For shipping, we need something to keep dirt out of a motor's power receptacle and protect its thread. The customer takes it off by hand, without tools, and throws it away. 10,000 a year, and it should cost next to nothing.

Datum: the receptacle's mouth, z = 0, with the motor below. The thread is 1 1/4-18, 31.75 mm across its crests, and runs from the mouth down to z = -14.9. The receptacle's square flange lies at z = -18, and four screw heads on it rise to z = -14, coming in to 18 mm from the axis. It must stay on through handling and vibration, and go on with a push.

A push-on cap in LDPE is soft enough to stretch over the thread without marking it, and it is one plain moulding.

The skirt reaches down to z = -16.1, past the end of the thread but clear of the flange. It is 33.8 mm across at the bottom, which leaves about 1 mm to the screw heads.

A skirt tight all over would be hard to push on, and near the lid it can't stretch. So it clears the thread by 0.05 mm there, and a bead between z = -9 and -11 does the gripping, 0.22 mm tight on the radius, or 1.4% of stretch. The bead is 2 mm wide against a thread pitch of 1.4 mm, so it rides on the crests and can't drop between them.

A 36.5 mm rim round the lid gives fingers an edge, and a half-round tab 9 mm wide stands on top to pull.

CAD program (CadQuery, mm):

```python
"""Power cap. z = 0 lies on the receptacle's mouth; the bead is wider than the thread's pitch, and rides on its crests."""

import cadquery as cq
from cadquery.selectors import NearestToPointSelector

POWER_THREAD = 31.75
CAP_RIM, CAP_D, CAP_H, CAP_TOP, CAP_PARTING, CAP_TAB = 36.5, (33.8, 34.7), 18.3, 2.2, 0.3, 9
CAP_PLAY, CAP_GRIP, CAP_BEAD = 0.05, 0.22, (-9, -11)  # the cap is clear under its lid; a bead where the skirt can stretch grips the thread

skirt, thread, (upper, lower) = CAP_TOP - CAP_H, POWER_THREAD / 2, CAP_BEAD
clear, bead = thread + CAP_PLAY, thread - CAP_GRIP

# Half a section through the axis, from corners (r, z)
section = (
    cq.Sketch()
    .polygon([
        (0, 0), (clear, 0), (clear + 0.15, upper + 1.5), (bead, upper), (bead + 0.04, lower),
        (clear + 0.05, lower - 1.5), (clear + 0.12, skirt + 0.6), (clear + 0.35, skirt),
        (CAP_D[0] / 2, skirt), (CAP_D[1] / 2, CAP_PARTING), (CAP_RIM / 2, CAP_PARTING),
        (CAP_RIM / 2 - 0.04, CAP_TOP), (0, CAP_TOP), (0, 0),
    ])
    .vertices(NearestToPointSelector((clear, 0, 0))).fillet(0.5).reset()
    .vertices(NearestToPointSelector((CAP_D[1] / 2, CAP_PARTING, 0))).fillet(0.5).reset()
    .vertices(NearestToPointSelector((CAP_RIM / 2 - 0.04, CAP_TOP, 0))).fillet(0.3).reset()
)
cap = cq.Workplane("XZ").placeSketch(section).revolve(360, (0, 0, 0), (0, 1, 0))

# A round tab with drafted sides
disc = cq.Workplane("YZ", origin=(0, 0, CAP_TOP - 0.2)).circle(CAP_TAB / 2).extrude(1, both=True)
tab = (
    cq.Workplane("XY", origin=(0, 0, CAP_TOP - 0.2))
    .rect(1.6, 2 * CAP_TAB)
    .extrude(CAP_TAB, taper=2)
    .intersect(disc)
)
cap = cap.union(tab)


def inside_corner(edge):
    """The foot of the tab, and the hollow corner above the bead."""
    z = edge.Center().z
    if edge.geomType() == "LINE":
        return abs(z - CAP_TOP) < 1e-3
    return edge.geomType() == "CIRCLE" and abs(z - (upper + 1.5)) < 1e-3


result = cap.edges().filter(inside_corner).fillet(0.5)
```
